- End contact for AAA cells in a toy robot and its hand set. The same piece has to serve plus and minus. Datum: its centre, on the cell's axis.
- Plus end: touches the cell's pip, which may stand out only 0.8 mm. The cell's shoulder must stay clear.
- Minus end: carries a soldered coil spring, 5.5 mm outside and 4.6 inside, which has to sit central.
- A lead is soldered to it.
- In the robot it sits on two plastic studs, 1.3 mm thick, at (-3.4, -3.4) and (3.4, 3.4), whose heads are melted to 2.1 mm. The next cell is 10.7 mm away.
- In the hand set it drops into a groove 9.7 mm wide and 0.7 deep. The groove's front is open from top to bottom over the middle 6 mm, where the contact meets the pip or carries the spring.
- Current: 0.45 A running, 0.7 A with a motor stalled.
- 120,000 a year.

At 120,000 a year a small press tool is the cheap way, so the contact is a flat stamping: 0.4 mm steel strip, pierced, embossed and blanked in turn. Nickel plating keeps it from rusting and takes solder.

A 9.4 mm square slides into the hand set's groove and leaves 1.3 mm to the plate of the next cell. Corners of 1 mm radius help it in.

One dome in the middle does both jobs. It stands 0.6 mm high, so even a 0.8 mm pip keeps the cell's shoulder 1.4 mm off the plate. At its foot it is 4.4 mm across, which centres the 4.6 mm inside of the spring for soldering.

The two 1.5 mm holes pass over the studs with 0.1 mm all round. They lie on a diagonal, where the melted heads clear the spring by about 1 mm, and the plate fits equally well after half a turn.

The model, in CadQuery:

```python
"""Terminal."""

import cadquery as cq

CONTACT_T, CONTACT_W, CONTACT_HOLE, CONTACT_STUD = 0.4, 9.4, 1.5, 3.4
DOME_D, DOME_H = 3.2, 0.6  # with the shortest pip, 0.8, a cell's shoulder stays 1.4 off the plate

TERMINAL_HOLES = [(-CONTACT_STUD, -CONTACT_STUD), (CONTACT_STUD, CONTACT_STUD)]
TERMINAL_DOMES = [(0, 0)]


def domes(body, places):
    """Embossed in a contact: each meets a cell's pip, or centres a spring."""
    dome = (
        cq.Workplane("XZ")
        .polyline([(0, 0), (DOME_D / 2 + DOME_H, 0), (DOME_D / 2, DOME_H), (0, DOME_H)])
        .close()
        .revolve(360, (0, 0, 0), (0, 1, 0))
    )
    for x, y in places:
        body = body.union(dome.translate((x, y, CONTACT_T)))
    for x, y in places:
        body = body.cut(dome.translate((x, y, 0)))
    return body


plate = (
    cq.Workplane("XY")
    .rect(CONTACT_W, CONTACT_W)
    .extrude(CONTACT_T)
    .edges("|Z")
    .fillet(1)
)
plate = plate.cut(
    cq.Workplane("XY").pushPoints(TERMINAL_HOLES).circle(CONTACT_HOLE / 2).extrude(CONTACT_T)
)
plate = domes(plate, TERMINAL_DOMES)

result = plate
```
